A small tracked robot has two upright side plates, inner faces at x ±71 mm. One part must join them, hold the battery and prop the deck. Datum: floor under the robot's middle, y rearward, z up.

Requirements:
- M4 screws come through each side plate at y -12 and 26, z 52.
- Each side plate's top folds inward into a flange, 17 mm wide from the plate's outer face at x ±73. It lies at z 93 to 95 and runs the whole length of the pack, with its inner edge at x ±56.
- The deck's underside is at z 95; two M4 screws come down through it at x ±30, y -17. Up to 80 N may rest there.
- The battery is 112 wide, 68 long and 38 high, 0.58 kg, centred on y 10. It sits on foam that compresses to 2.2 mm, below, in front and behind.
- Two straps, 16 x 1.5 mm, pass round it at y -6 and 26.
- The pack must come out with the part in place, deck removed. Its plug leaves the rear face 24 mm above its base.
- Nothing, straps included, hangs below z 33.
- Quantity: 500 a year.

One sheet can do all three jobs, so I fold it from 2 mm 5052: laser, five bend lines, anodise. The floor's underside is at z 37, which leaves the straps at 35.5. Four ears turn up against the side plates and take clinch nuts, so the screws go in from outside.

The front wall runs up to the deck as a bulkhead, and its top folds rearward into a 20 mm flange with two more clinch nuts. Even between its two windows and the edges, 72 mm² of wall remains, so 80 N gives only 1.1 MPa of compression, and at most 34 MPa of bending if it all bears at the screws, 10 mm behind the wall.

That flange hangs over the pack, so the pack can't lift straight out. The rear lip is therefore only 14 mm high: the pack rises 11 mm, clears the lip, slides back and comes up. For that last move, side plate flanges 17 mm wide would leave a gap of 112 mm, exactly the pack's width, and their edges could jam it or cut its wrap. I therefore ask the side plates' designer to narrow them to 15.5 mm, which opens the gap to 115 mm and gives 1.5 mm a side. The low lip also leaves the plug free. Slots of 3 x 18 mm beside the pack pass the straps.

The part in CadQuery (millimetres):

```python
"""Battery tray. The cross member between the side plates; its bulkhead props the middle of the deck"""

import cadquery as cq

SIDES = (1, -1)
SHEET, BEND_R = 2, 2
CLINCH_HOLE = 5.4  # M4 self-clinching nut
CORNER_R = 3
DECK_Z = 97
SLIT = 2
BULKHEAD_SCREW_X, BULKHEAD_SCREW_Y = 30, -17
PLATE_X = 71
PLATE_TOP = DECK_Z - SHEET
BATTERY = (112, 68, 38)
BATTERY_Y = 10
FOAM_FITTED = 2.2
TRAY_Z, TRAY_FLOOR_W, TRAY_WALL_W, TRAY_LIP_H, TRAY_TOP_L = 37, 130, 100, 14, 20
TRAY_YS = [BATTERY_Y + s * (BATTERY[1] / 2 + FOAM_FITTED + SHEET) for s in (-1, 1)]
TRAY_EAR_H, TRAY_EAR_W, TRAY_SCREW_YS, TRAY_SCREW_Z = 22, 16, (-12, 26), 52
TRAY_WINDOW, TRAY_WINDOW_PITCH, TRAY_WINDOW_Z = (32, 13, 6), 44, 60
STRAP_W, STRAP_T, STRAP_YS = 16, 1.5, (BATTERY_Y - 16, BATTERY_Y + 16)

back = BEND_R + SHEET  # from the sharp outer corner of a square fold to the start of its radius
floor_l = TRAY_YS[1] - TRAY_YS[0] - 2 * back
front, rear = TRAY_YS

# Rear lip, floor, bulkhead and its top flange, as one folded strip
lip_top, top_end = TRAY_Z + TRAY_LIP_H, front + TRAY_TOP_L
tray = (
    cq.Workplane("YZ")
    .moveTo(rear, lip_top)
    .lineTo(rear, TRAY_Z + back)
    .tangentArcPoint((-back, -back))
    .lineTo(front + back, TRAY_Z)
    .tangentArcPoint((-back, back))
    .lineTo(front, PLATE_TOP - back)
    .tangentArcPoint((back, back))
    .lineTo(top_end, PLATE_TOP)
    .lineTo(top_end, PLATE_TOP - SHEET)
    .lineTo(front + back, PLATE_TOP - SHEET)
    .tangentArcPoint((-BEND_R, -BEND_R))
    .lineTo(front + SHEET, TRAY_Z + back)
    .tangentArcPoint((BEND_R, -BEND_R))
    .lineTo(rear - back, TRAY_Z + SHEET)
    .tangentArcPoint((BEND_R, BEND_R))
    .lineTo(rear - SHEET, lip_top)
    .close()
    .extrude(TRAY_WALL_W / 2, both=True)
)
tray = tray.edges("|Y").edges(">Y").fillet(CORNER_R)
tray = tray.edges("|Z").edges(">Z").fillet(CORNER_R)

# The wider part of the floor, slit from the folds
floor = (
    cq.Workplane("XY", origin=(0, BATTERY_Y, TRAY_Z))
    .rect(TRAY_FLOOR_W, floor_l - 2 * SLIT)
    .extrude(SHEET)
    .edges("|Z")
    .fillet(2)
)
tray = tray.union(floor)

# A pair of ears, joined across the floor
ear_top = TRAY_Z + TRAY_EAR_H
ears = (
    cq.Workplane("XZ")
    .moveTo(PLATE_X, ear_top)
    .lineTo(PLATE_X, TRAY_Z + back)
    .tangentArcPoint((-back, -back))
    .lineTo(-PLATE_X + back, TRAY_Z)
    .tangentArcPoint((-back, back))
    .lineTo(-PLATE_X, ear_top)
    .lineTo(-PLATE_X + SHEET, ear_top)
    .lineTo(-PLATE_X + SHEET, TRAY_Z + back)
    .tangentArcPoint((BEND_R, -BEND_R))
    .lineTo(PLATE_X - back, TRAY_Z + SHEET)
    .tangentArcPoint((BEND_R, BEND_R))
    .lineTo(PLATE_X - SHEET, ear_top)
    .close()
    .extrude(TRAY_EAR_W / 2, both=True)
    .faces(">Z")
    .edges("|X")
    .fillet(CORNER_R)
)
ear_holes = (
    cq.Workplane("YZ", origin=(0, 0, TRAY_SCREW_Z))
    .circle(CLINCH_HOLE / 2)
    .extrude(PLATE_X + 1, both=True)
)
ears = ears.cut(ear_holes)
for y in TRAY_SCREW_YS:
    tray = tray.union(ears.translate((0, y, 0)))

strap_slots = (
    cq.Workplane("XY", origin=(0, 0, TRAY_Z))
    .pushPoints([(s * (BATTERY[0] + STRAP_T) / 2, y) for s in SIDES for y in STRAP_YS])
    .rect(STRAP_T + 1.5, STRAP_W + 2)
    .extrude(SHEET)
    .edges("|Z")
    .fillet(0.5)
)
windows = (
    cq.Workplane("XZ", origin=(0, front, TRAY_WINDOW_Z))
    .rarray(TRAY_WINDOW_PITCH, 1, 2, 1)
    .rect(TRAY_WINDOW[0], TRAY_WINDOW[1])
    .extrude(-SHEET)
    .edges("|Y")
    .fillet(TRAY_WINDOW[2])
)
bulkhead_holes = (
    cq.Workplane("XY", origin=(0, 0, PLATE_TOP))
    .pushPoints([(s * BULKHEAD_SCREW_X, BULKHEAD_SCREW_Y) for s in SIDES])
    .circle(CLINCH_HOLE / 2)
    .extrude(-SHEET)
)

result = tray.cut(strap_slots).cut(windows).cut(bulkhead_holes)
```
